This panel closes the back of a robot's hollow base and carries all its connections. Seen from behind, with the datum at table level on the centre line, the base's end is 175 mm wide and runs from 4 to 145 mm high, with R12 top corners. Its M4 threads are at (±82, 9), (±82, 70), (±82, 131), (0, 9) and (±30, 139). The space behind is 153 mm wide, from 13 to 132 mm high.

Find places for:
- a power socket, M28 with a flat 13 mm from its axis
- a cell holder, M20 with a flat 9.5 mm from its axis
- two M14 air unions, 17 mm across flats
- D-sub connectors with cut-outs 42.5 and 28.8 by 11.4 mm, screws 47 and 33.3 mm apart
- a circuit board on fixings 48 by 42 mm apart
- three M4 earth terminals, joined electrically.

Plugs are pushed in by hand, in dry indoor air. We need 400 a year.

Everything here is a hole in a flat sheet, so I cut the panel by laser from 2 mm 5052 and anodise it. It measures 174 by 140 mm, which keeps its edges 0.5 mm inside the base's outline.

Power and signals get separate sides. The power socket, cell holder and air unions are on the left, and both D-sub connectors on the right, with the board straight above them for a short encoder lead. The air unions stand 24 mm apart, which leaves over 4 mm between the corners of their hexagons.

The M28 and M20 holes each keep a flat, so the fittings cannot turn when their nuts are tightened. Each D-shaped opening runs into its two screw holes as one contour.

Board spacers and earth studs are pressed in, so their holes are reamed after the laser. The three studs stand in one column at x = −6, and a strip along them is masked from anodising on both faces, so that the sheet itself joins the earths.

CAD program (CadQuery, mm):

```python
"""Rear panel."""

import math
import cadquery as cq

CLEAR = {4: 4.5}

BASE_H = 145
BASE_W = 175
BASE_R = 12
RELIEF_H = 4
PANEL_T, PANEL_INSET = 2, 0.5
PANEL_SCREWS, PANEL_TOP = [(y, z) for y in (-82, 82) for z in (9, 70, 131)] + [(0, 9)], 139
REAR_SCREWS = PANEL_SCREWS + [(-30, PANEL_TOP), (30, PANEL_TOP)]  # two along the top edge

POWER_AT, POWER_THREAD, POWER_FLAT = (-42, 62), 28, 13  # a flat on the thread keeps the socket from turning
ENCODER_AT, USER_AT = (38, 44), (38, 24)
SHELL_A, SHELL_B = (28.8, 33.3), (42.5, 47)  # D-sub shells to IEC 60807: panel cut-out, and the spacing of the screws
D_CUT_OUT_H = 11.4
D_SLANT = 10
D_R = 2
D_SCREW = 3.1
AIR_AT = [(-60, 26), (-36, 26)]
AIR_THREAD = 14
EARTH_AT = [(-6, z) for z in (26, 42, 58)]
CELL_AT = (-44, 112)
CELL_THREAD = 20
CELL_FLAT = 9.5
BATTERY_AT, BATTERY_BOARD = (40, 88), (56, 50)
BOARD_EDGE = 4
STANDOFF_D = 4.2


def board_holes(size):
    x, y = size[0] / 2 - BOARD_EDGE, size[1] / 2 - BOARD_EDGE
    return [(-x, -y), (-x, y), (x, -y), (x, y)]


def d_shape(length, height, at):
    """The D of a D-sub, by its overall sizes."""
    long = length / 2 + D_R * (math.tan(math.radians(45 + D_SLANT / 2)) - 1)
    short, half = long - height * math.tan(math.radians(D_SLANT)), height / 2
    return (
        cq.Workplane("XY", origin=(*at, 0))
        .polyline([(-short, -half), (short, -half), (long, half), (-long, half)])
        .close()
        .extrude(PANEL_T)
        .edges("|Z")
        .fillet(D_R)
    )


def d_opening(shell, at):
    cut_out, screws = shell
    slot = cq.Workplane("XY", origin=(*at, 0)).slot2D(screws + D_SCREW, D_SCREW).extrude(PANEL_T)
    return d_shape(cut_out, D_CUT_OUT_H, at).union(slot)


def flatted_opening(thread, flat, at):
    """A round opening with a flat at its top."""
    r, y = thread / 2 + 0.25, flat + 0.15
    x = math.sqrt(r**2 - y**2)
    return (
        cq.Workplane("XY", origin=(*at, 0))
        .moveTo(-x, y)
        .threePointArc((0, -r), (x, y))
        .close()
        .extrude(PANEL_T)
    )


def panel_blank():
    side, bottom, top, r = BASE_W / 2 - PANEL_INSET, RELIEF_H + PANEL_INSET, BASE_H - PANEL_INSET, BASE_R - PANEL_INSET
    return (
        cq.Workplane("XY", origin=(0, bottom, 0))
        .box(2 * side, top - bottom, PANEL_T, centered=(True, False, False))
        .edges("|Z and <Y")
        .fillet(1.5)
        .edges("|Z and >Y")
        .fillet(r)
    )


REAR_STANDOFFS = [(BATTERY_AT[0] + x, BATTERY_AT[1] + y) for x, y in board_holes(BATTERY_BOARD)]

panel = (
    panel_blank()
    .cut(flatted_opening(POWER_THREAD, POWER_FLAT, POWER_AT))
    .cut(flatted_opening(CELL_THREAD, CELL_FLAT, CELL_AT))
    .cut(d_opening(SHELL_B, ENCODER_AT))
    .cut(d_opening(SHELL_A, USER_AT))
)

result = (
    panel.faces(">Z")
    .workplane(origin=(0, 0, PANEL_T))
    .pushPoints(AIR_AT)
    .hole(AIR_THREAD + 0.5)
    .pushPoints(REAR_SCREWS)
    .hole(CLEAR[4])
    .pushPoints(REAR_STANDOFFS)
    .hole(STANDOFF_D)
    .pushPoints(EARTH_AT)
    .hole(4)
)
```
